Wheel gearbox and traction motor of a carrier's drive are bolted to opposite faces of this piece, which hangs from a steel turntable. Measured from the wheel's axis, the turntable's underside is 125 mm up and the floor 150 mm down. Both units have 129.9 mm spigots, 5 to 6 mm long, and 204 mm flanges with six M10 screws on radius 90. The tyre's middle is 60 mm from the gearbox face, and the turntable's window ends only 4 mm from that face. Four cables, 8 to 10 mm thick, cross at the top in the middle, in a bay 46 mm wide. The floor pushes up with 10.4 kN and, some 400,000 times, 4 kN to and fro along the axle. 50 a year.

The to-and-fro push at the floor bends the top edge, where the piece is welded to the turntable, so fatigue sets the thickness. With 25 mm of S355 and 158 mm of seam the range is 2 x 4,000 x 275/(158 x 25²/6) = 134 MPa. At 20 mm it would be 209 MPa.

With 4 mm beside the window there's no room for a fillet weld. The top edge therefore gets two milled bevels of 45°, 11 mm deep, with a 3 mm root between them, and is welded through from both sides.

The rest is laser-cut: 208 mm wide, just over the flanges, and round below, which leaves 46 mm to the floor. One 130 mm bore centres both units, and six 11 mm holes let the same screws clamp them. Bore and holes are finished after welding. A notch of 50 x 24 mm in the top edge passes the cables.

The part in build123d (millimetres):

```python
"""Fork plate. The origin is on the wheel's axis, with y up and z along the axle; WHEEL_Z, RING_Z and TABLE_Z are heights over the floor."""

from functools import cache
from build123d import *

CLEARANCE = {3: 3.4, 4: 4.5, 5: 5.5, 6: 6.6, 8: 9, 10: 11, 12: 13.5, 16: 17.5}  # screw holes
WHEEL_D = 300
WHEEL_Z = WHEEL_D / 2
PLATE_T = 25  # thickness
FORK_W = 208
FORK_BORE = 130
FORK_BOLTS = 90
FORK_NOTCH = (50, 24)
FORK_ROOT = 3  # root face between two bevels of 45 degrees, ISO 9692-1: the seam to the turntable is MAG welded through from both sides, and its toes are dressed
FORK_BEVEL = (PLATE_T - FORK_ROOT) / 2
RING_Z = 305
TABLE_T = 30
TABLE_Z = RING_Z - TABLE_T
FORK_TOP = TABLE_Z - WHEEL_Z


def fork_blank():
    with BuildPart() as fork:
        with BuildSketch() as outline:
            Circle(FORK_W / 2)
            Rectangle(FORK_W, FORK_TOP, align=(Align.CENTER, Align.MIN))
            with Locations((0, FORK_TOP)):
                RectangleRounded(FORK_NOTCH[0], 2 * FORK_NOTCH[1], 12, mode=Mode.SUBTRACT)  # cable way
            Circle(FORK_BORE / 2, mode=Mode.SUBTRACT)  # centres gearbox and motor
            with PolarLocations(FORK_BOLTS, 6):
                Circle(CLEARANCE[10] / 2, mode=Mode.SUBTRACT)
        extrude(amount=PLATE_T)
    return fork.part


@cache
def make_fork_plate():
    with BuildPart() as fork:
        add(fork_blank())
        chamfer(fork.edges().filter_by(Axis.X).group_by(Axis.Y)[-1], FORK_BEVEL)
    return fork.part


result = make_fork_plate()
```
